To keep a robot arm's hand level, two rods are linked at the elbow by a piece that never tilts. Design that piece. Origin at the elbow axis, x to the rear, z up, in mm.

- Three M3 pivot screws are held in it: at (0, 0) for the elbow, at (42, 18) for the rod from the turret and at (-8, 19) for the rod to the hand. The arm and rods turn on the screws, which must not turn in this piece.
- Rod forces: up to about 3 N.
- Seen from the elbow, the upper arm points anywhere from 20° below level to the rear, through straight down, to 40° below level forward. A web on it, 3 thick, lies in this piece's plane and starts 11 from the elbow axis.
- It rides on the arm, so weight counts.
- 3,000 a year.

Rod forces of 3 N ask for very little material, so the shape comes from the three pivots and from what swings past them.

Each pivot is a 2.6 mm hole in which an M3 screw cuts its own thread. That thread grips, so the links turn and the screw doesn't. The elbow eye has a 5 mm radius and the other two 4.2 mm, which leaves at least 2.9 mm round each hole.

The eyes are joined by hollow arcs instead of straight sides. With the upper arm leaned fully forward, the corner of its web comes up under the long lower side. A straight side would clear it by about 1.6 mm; the 75 mm arc clears it by 3.6 mm. The other two sides are hollowed with 85 and 20 mm radii, which takes off weight. There is also a slot 10 mm long and 2.6 mm wide, centred at (4, 14).

Curved outlines cost nothing extra on a laser, so it is cut from 3 mm acrylic sheet.

The model, in CadQuery:

```python
"""Triangle, drawn flat: x is to the rear, y is up (z in the brief), and the sheet's thickness runs along z."""

import math
import cadquery as cq

T = 3
PILOT = 2.6  # an M3 machine screw cuts its own thread in this hole, and the tight thread locks it
LEVEL_REAR, LEVEL_FRONT = cq.Vector(42, 18), cq.Vector(-8, 19)  # short sides of the two levelling parallelograms
TRIANGLE_EYES, TRIANGLE_HOLLOWS = (5, 4.2, 4.2), (75, 85, 20)
TRIANGLE_SLOT = (cq.Vector(4, 14), 10, 2.6, 28)  # middle, length, width, slope


def polar(r, angle):
    return cq.Vector(r * math.cos(math.radians(angle)), r * math.sin(math.radians(angle)))


def heading(a, b):
    return math.degrees(math.atan2(b.y - a.y, b.x - a.x))


def crossing(a, ra, b, rb):
    """The point ra from a and rb from b that lies to the right of the line from a to b."""
    d = (b - a).Length
    return a + polar(ra, heading(a, b) - math.degrees(math.acos((ra**2 + d**2 - rb**2) / (2 * ra * d))))


eyes = list(zip((cq.Vector(0, 0), LEVEL_REAR, LEVEL_FRONT), TRIANGLE_EYES))
sides = []  # each is a hollow arc that touches two eyes
for (a, ra), (b, rb), r in zip(eyes, eyes[1:] + eyes[:1], TRIANGLE_HOLLOWS):
    centre = crossing(a, ra + r, b, rb + r)
    sides.append((a + polar(ra, heading(a, centre)), b + polar(rb, heading(b, centre)), r))

outline = cq.Workplane("XY").moveTo(sides[0][0].x, sides[0][0].y)
for (_, end, r), following, (eye, radius) in zip(sides, sides[1:] + sides[:1], eyes[1:] + eyes[:1]):
    outline = outline.radiusArc(end, r).threePointArc(
        eye + polar(radius, heading(end, following[0]) - 90), following[0]
    )

result = (
    outline.close()
    .pushPoints([eye for eye, _ in eyes])
    .circle(PILOT / 2)
    .pushPoints([TRIANGLE_SLOT[0]])
    .slot2D(*TRIANGLE_SLOT[1:])
    .extrude(T)
)
```
